Six of these go into each robot, 1,200 a year. Each is the last step of a gear train that turns a main joint, in grease, in both directions.

Set z = 0 at the inner face of the front bearing, positive towards the motor:
- front bearing 6001 (12 × 28 × 8), z = -8 to 0
- joint gear, 74 teeth, module 1.5, profile shift -0.45, z = 1 to 21, centre distance 64.5 mm; for two of the six shafts it is only 12 mm wide, z = 1 to 13, and takes half the torque
- driving wheel, bore 15 mm with a 5 mm keyway, z = 22 to 30
- rear bearing 6001, from z = 31 to 39

The joint gear takes up to 140 N m from each train, and 72.5 N m for long periods. Backlash in this mesh is to be 0.06 mm, shared equally. We can hob teeth but not grind them.

At 64.5 mm centres and module 1.5 the pair has 86 teeth, so the pinion gets 12. Unshifted, it would be undercut; a shift of +0.45 avoids that and matches the gear's -0.45.

Peak torque is 140 × 12 / 74 = 23 N m. With so small a pinion I cut the teeth straight into the shaft. The steel is 31CrMoV9, turned, hobbed to final size and gas-nitrided. There is no quench to distort flanks that we can't grind. Each tooth is thinned by 0.03 mm, half the backlash.

The wheel's seat is 15.03 mm, a press fit, with a keyway 8 mm long. The tooth roots stand at 15.6 mm diameter, above the seat, so the hob runs out freely over it. The pinion's end face then stops the wheel.

Both ends are 12 mm journals, ground with the wheel seat, and shoulders keep the bearings in place. Overall length is 47 mm.

The part in build123d (millimetres):

```python
"""Last pinion shaft. Here z falls towards the motor, and the brief's z = 0 lies at z = -15."""

import math
from typing import NamedTuple
from build123d import *

class Gear(NamedTuple):
    """Involute teeth of 20 degrees between two heights, thinned by their share of the mesh's backlash."""
    module: float
    teeth: int
    shift: float
    low: float
    high: float
    backlash: float

    @property
    def tip(self):
        return self.module * (self.teeth / 2 + 1 + self.shift)


def polar(r, angle, about=(0, 0)):
    return about[0] + r * math.cos(math.radians(angle)), about[1] + r * math.sin(math.radians(angle))


LEAD_IN = 0.5
GRIP = 0.015  # on the radius of a press seat
LAST_BACKLASH = 0.03
CASE_FLOOR = -15
CASE_RIM = -46
LAST_PINION = Gear(1.5, 12, 0.45, -37, -16, LAST_BACKLASH)
LAST_SEAT = 15
LAST_KEY = (5, 8, 3, -41.3)
BALL_BEARINGS = {"6001": (12, 28, 8), "6900": (10, 22, 6), "6901": (12, 24, 6), "6802": (15, 24, 5), "6902": (15, 28, 7)}
TRAIN_BEARINGS = ("6001", "6900")  # at both ends of the last shaft, and of the second
LAST_BEARING, SECOND_BEARING = (BALL_BEARINGS[number] for number in TRAIN_BEARINGS)


def outline(points, plane=Plane.XY):
    """A sketch through points; a third number rounds that corner."""
    with BuildSketch(plane) as sketch:
        with BuildLine():
            Polyline(*[p[:2] for p in points], close=True)
        make_face()
        for x, y, r in [p for p in points if len(p) > 2]:
            fillet(sketch.vertices().sort_by_distance((x, y, 0))[0], r)
    return sketch.sketch


def broken(points):
    """A turned profile (r, z); a third number chamfers that corner."""
    out = []
    for k, p in enumerate(points):
        near = (points[k - 1], points[(k + 1) % len(points)]) if len(p) > 2 else ()
        out += [tuple(p[i] + (q[i] - p[i]) * p[2] / math.dist(p[:2], q[:2]) for i in (0, 1)) for q in near] or [p]
    return out


def turn(profile, on=Plane.XY, at=(0, 0), mode=Mode.ADD):
    """Revolves a profile (r, z) about the normal of a plane."""
    origin = on.from_local_coords((*at, 0))
    revolve(outline(profile, Plane(origin, on.x_dir, -on.y_dir)), Axis(origin, on.z_dir), mode=mode)


def half_gap(module, teeth, shift, r, backlash):
    """Half the angle of the gap between two involute teeth at the radius r, in degrees."""
    involute = lambda a: math.tan(a) - a
    pressure = math.radians(20)
    base = module * teeth / 2 * math.cos(pressure)
    return math.degrees((math.pi / 2 - 2 * shift * math.tan(pressure) + backlash / module) / teeth - involute(pressure) + involute(math.acos(min(base / r, 1))))


def toothed(gear):
    """The section of a spur gear with a tooth on +x."""
    root = gear.tip - 2.25 * gear.module
    start = max(root + 0.3 * gear.module, gear.module * gear.teeth / 2 * math.cos(math.radians(20)))
    heights = (1, 0.6, 0.25, 0.07, 0) if gear.teeth < 17 else (1, 0.5, 0)  # a small pinion's flank curves most at its foot
    flank = [(r, half_gap(*gear[:3], r, gear.backlash)) for r in (start + height * (gear.tip - start) for height in heights)]
    step, edges = 360 / gear.teeth, []
    for k in range(gear.teeth):
        gap = (k + 0.5) * step
        down, up = [polar(r, gap - a) for r, a in flank], [polar(r, gap + a) for r, a in flank[::-1]]
        points = [*down, polar(root, gap), *up, polar(gear.tip, gap + step / 2), polar(gear.tip, gap + step - flank[0][1])]
        edges += [Edge.make_three_point_arc(*[(x, y, gear.low) for x, y in points[i:i + 3]]) for i in range(0, len(points) - 1, 2)]
    return Face(Wire(edges))


def cut_teeth(gear):
    root = gear.tip - 2.25 * gear.module
    turn([(root - 0.2, gear.low), (gear.tip + 1, gear.low), (gear.tip + 1, gear.high), (root - 0.2, gear.high)], mode=Mode.SUBTRACT)
    extrude(Face(toothed(gear).outer_wire(), [Wire.make_circle(root - 0.2, Plane.XY.offset(gear.low))]), gear.high - gear.low, dir=(0, 0, 1))


def key_outline(seat, key):
    with BuildSketch(Plane((seat / 2 - key[2], 0, key[3]), (0, 0, 1), (1, 0, 0))) as sketch:
        SlotOverall(key[1], key[0])
    return sketch.sketch


def last_shaft_profile():
    gear, r, seat, rear, front = LAST_PINION, LAST_BEARING[0] / 2, LAST_SEAT / 2 + GRIP, CASE_RIM - LAST_BEARING[2], CASE_FLOOR + LAST_BEARING[2]
    return broken([(0, rear), (r, rear, LEAD_IN), (r, CASE_RIM), (seat, CASE_RIM, 0.3), (seat, gear.low), (gear.tip, gear.low),
                   (gear.tip, gear.high), (7.5, gear.high), (7.5, CASE_FLOOR), (r, CASE_FLOOR), (r, front, LEAD_IN), (0, front)])


with BuildPart() as shaft:
    turn(last_shaft_profile())
    extrude(key_outline(LAST_SEAT, LAST_KEY), 5, mode=Mode.SUBTRACT)
    cut_teeth(LAST_PINION)

result = shaft.part
```
